One wheel pulls the belt that raises and lowers a robot's arm.

Datum: the reducer's output face.
- Shaft 22 mm, shoulder at 12 mm, end at 48 mm with an M8 thread. Key 6 × 6 × 28 mm, from 16 to 44.
- Belt 50 mm wide, 10 mm pitch, steel cords, teeth 2.5 mm high, centre at 41 mm. Cords run 0.93 mm above the tooth roots.
- Two flanged idlers beside the wheel guide the belt sideways and keep 12 teeth in mesh.
- At 600 rpm the belt must run at 2.0 m/s.
- Pull 960 N in work and 2,130 N at peak; torque 68 N m at peak.
- A guard stands at 78 mm. A 5.5 mm retaining washer must fit before it.
- 200 a year.

Ten turns a second for 2.0 m/s means 200 mm a turn, so the wheel has 20 teeth. Its outside radius is 200 / 2π − 0.93 = 30.9 mm. At peak each of the 12 teeth in mesh takes 178 N.

The idlers guide the belt, so this wheel needs no flanges, and the gaps run straight through. They are milled half way from each side, 3.4 mm deep with a 2.5 mm root radius. The length of 56 mm covers the belt with 4 mm to spare at the reducer and 2 mm outside. With its washer the wheel ends at 73.5 mm, clear of the guard. It runs 20 mm past the shaft's end, but the belt's centre still lies over the shaft.

Peak key pressure is 68 N m / 11 mm over 2.5 × 22 mm, or 112 MPa, hence 7075-T6. The surface is hard anodised against belt wear.

The part in FreeCAD (millimetres):

```python
"""Lift pulley. z = 0 is its end on the shaft's shoulder, 12 mm out from the reducer's output face; z points away from the reducer."""

import math
import FreeCAD as App
import Part
from FreeCAD import Vector

X = Vector(1, 0, 0)
Z = Vector(0, 0, 1)
SHAFT, KEY = 22, 6
KEYWAY = {5: (3, 2.3), 6: (3.5, 2.8)}  # DIN 6885: depth in the shaft and in the hub
BELT_PITCH = 10
CORD = 0.93
LIFT_PULLEY_L, LIFT_TEETH = 56, 20
LIFT_PULLEY_R = round(LIFT_TEETH * BELT_PITCH / math.tau - CORD, 1)
LEAD_IN = 0.5


def turned(*profile):
    """Revolves a profile of (radius, z) about Z."""
    points = [Vector(r, 0, z) for r, z in profile]
    face = Part.Face(Part.makePolygon(points + points[:1]))
    return face.revolve(Vector(), Z, 360)


def keyway(bore, key, z0, z1):
    """DIN 6885 keyway in a hub."""
    return Part.makeBox(bore / 2 + KEYWAY[key][1], key, z1 - z0, Vector(0, -key / 2, z0))


def hub_profile(bore, r, length):
    """Blank of a toothed wheel, with lead-ins to its bore."""
    b, c = bore / 2, LEAD_IN
    return [(b + c, 0), (r, 0), (r, length), (b + c, length), (b, length - c), (b, c)]


GAP_DEEP, GAP_R, GAP_FLANK = 3.4, 2.5, 25  # T10 gaps, with a round root for the end mill


def pulley_gap(r, flank=5):
    """Flank, root and flank of the gap on +X, as five points."""
    turn = App.Rotation(Z, GAP_FLANK)
    centre, out = Vector(r - GAP_DEEP + GAP_R, 0, 0), turn.multVec(Vector(flank, 0, 0))
    foot = centre + turn.multVec(Vector(0, GAP_R, 0))
    return [foot + out, foot, centre - X * GAP_R, *(Vector(p.x, -p.y, 0) for p in (foot, foot + out))]


points = pulley_gap(LIFT_PULLEY_R)
flanks = Part.makePolygon([points[1], points[0], points[4], points[3]])
root = Part.Arc(points[3], points[2], points[1]).toShape()
gap = Part.Face(Part.Wire(flanks.Edges + [root])).extrude(Z * LIFT_PULLEY_L)

wheel = turned(*hub_profile(SHAFT, LIFT_PULLEY_R, LIFT_PULLEY_L))
wheel = wheel.cut([gap.rotated(Vector(), Z, 360 * k / LIFT_TEETH) for k in range(LIFT_TEETH)])
wheel = wheel.cut(keyway(SHAFT, KEY, 0, LIFT_PULLEY_L))

result = wheel.removeSplitter()
Part.show(result)
```
